A 210 g toy robot drives on two wheels over tables and play mats. Each wheel needs a tread that grips.

- The rim is acetal, 20 mm across and 6 mm wide. Round its middle runs a ridge 0.5 mm high and 2 mm wide at its foot.
- The axle lies 12 mm above the floor.
- Side room is 3.4 mm each way from the rim's middle.
- Load: 1 N in normal driving, 26 N when a child leans on the robot.
- A slip clutch limits the wheel's torque to 0.05 N m. The tread must neither creep round the rim nor walk off it when the robot spins on the spot.
- It has to climb a mat edge 1.5 mm high.
- It is fitted by hand, without glue.
- Yearly need: 400,000.

Grip on smooth tables and fitting by hand both call for a soft ring that stretches. I choose natural rubber, pressed and cured in a mould.

The axle height gives an outside diameter of 24 mm on the rim. A tyre moulded at 24 mm would grow on the rim to 2 x √(12² + 10² - 9.75²) = 24.4 mm and lift the axle 0.2 mm too high. So the outside is moulded at 23.6 mm, which grows to 2 x √(11.8² + 10² - 9.75²) = 24.0 mm. Width is 6 mm, equal to the rim, which leaves 0.4 mm free at each side.

The inside is moulded at 19.5 mm for the 20 mm rim, a stretch of 2.6 %. That grips, yet a hand can still pull it on. At the clutch's limit the rim has to pass 0.05 / 0.010 = 5 N, which is to be tested for creep. A groove inside takes the rim's ridge and keeps the tyre from walking sideways when the robot spins. The rubber is soft enough for this groove to strip off the mould's core.

Twenty-four cross grooves, 0.4 mm deep, give the tread edges that can catch on a mat. At its thinnest, between the inner groove and a tread groove, 1.15 mm of rubber remains. The outer edges are rounded to 0.6 mm.

CAD program (CadQuery, mm):

```python
"""Tyre."""

import cadquery as cq

TYRE_D = 23.6  # as moulded; the rim stretches it to 24
TYRE_W = 6
TYRE_STRETCH = 0.5
TREAD_GROOVES = 24
RIM_D, RIDGE = 20, 0.5


def wheel_rim(relief=0.0):
    """The tyre's seat, with a ridge that keeps the tyre on."""
    half, r = TYRE_W / 2, (RIM_D + relief) / 2
    return (
        cq.Workplane("XZ")
        .polyline(
            [
                (0, -half),
                (r - 0.025, -half),
                (r, -1),
                (r + RIDGE, 0),
                (r, 1),
                (r - 0.025, half),
                (0, half),
            ]
        )
        .close()
        .revolve(360, (0, 0), (0, 1))
    )


grooves = (
    cq.Workplane("XY")
    .polarArray(TYRE_D / 2 + 0.1, 180 / TREAD_GROOVES, 360, TREAD_GROOVES)
    .circle(0.5)
    .extrude((TYRE_W + 1) / 2, both=True)
)

tyre = (
    cq.Workplane("XY")
    .cylinder(TYRE_W, TYRE_D / 2)
    .edges("%CIRCLE")
    .fillet(0.6)
    .cut(grooves)
    .cut(wheel_rim(-TYRE_STRETCH))
)

result = tyre
```
